- The fixed end of a screw-and-disc load brake: the friction stack is clamped against it, and it turns with the shaft.
- Datum: the shaft's shoulder, 21.9 mm in diameter. From there the shaft is a hexagon 18.22 mm across flats, rounded to 20.8 mm over its corners and 17 mm long.
- The stack, from the hub outward: a friction disc 65 × 40.4 × 3.6 mm, a ratchet wheel with a 40 mm bore and 5.6 mm thick, and a second disc. The hub turns inside the wheel when the load is lowered. The discs wear to 2.5 mm.
- Whatever guides the stack may stand at most 12.8 mm above the hub's friction face.
- Clamp: 8.8 kN at the rated load, 28 kN at four times.
- Dry, with heat from lowering. 6,000 a year.

The hub is a flange with a boss. The flange is 65 mm across, to back the whole disc, and 5 mm thick. The boss is 39.8 mm in diameter, so the ratchet wheel runs on it with 0.2 mm of play. It stands 12 mm above the flange: past the first disc and the wheel, 2.8 mm into the second disc, and still under the 12.8 mm limit when the discs are worn.

A hexagon bore, 18.3 mm across flats, takes the torque over nearly all of its 17 mm. There is no key to work loose.

The tight spot is the shoulder. Between the 21.9 mm circle and the hexagon only 87 mm² bear, so 28 kN gives 322 MPa. That rules out mild steel. I use 42CrMo4, hardened to about 36 HRC.

The blank is forged, because turning a 40 mm boss from 65 mm bar wastes most of the outside. It is then turned for a flat friction face, and the hexagon is broached.

CAD program (build123d, mm):

```python
"""Brake hub."""

from build123d import *

DISC_D = 65
HUB_FLANGE = 5
HUB_L = 17
HUB_D = 40
HUB_FLATS = 18.3


def outline(corners):
    """A face from corners (x, y) or (x, y, radius)."""
    with BuildSketch() as face:
        with BuildLine():
            Polyline([c[:2] for c in corners], close=True)
        make_face()
        for x, y, r in (c for c in corners if len(c) == 3):
            fillet(face.vertices().sort_by_distance((x, y, 0))[0], r)
    return face.sketch


def turned(profile):
    """A round body about z from corners (r, z)."""
    with BuildPart() as body:
        with BuildSketch(Plane.XZ):
            add(outline(profile))
        revolve()
    return body.part


def hex_hole(flats, corner=0.8):
    with BuildSketch() as hole:
        RegularPolygon(flats / 2, 6, major_radius=False, rotation=30)
        fillet(hole.vertices(), corner)
    return hole.sketch


def bored(profile, bore):
    return turned([(bore / 2, profile[0][1]), *profile, (bore / 2, profile[-1][1])])


HUB = [(DISC_D / 2, 0), (DISC_D / 2, HUB_FLANGE), (HUB_D / 2 - 0.1, HUB_FLANGE), (HUB_D / 2 - 0.1, HUB_L - 0.5), (HUB_D / 2 - 0.6, HUB_L)]

with BuildPart() as hub:
    add(bored(HUB, 0))
    extrude(hex_hole(HUB_FLATS), HUB_L, dir=(0, 0, 1), mode=Mode.SUBTRACT)

result = hub.part
```
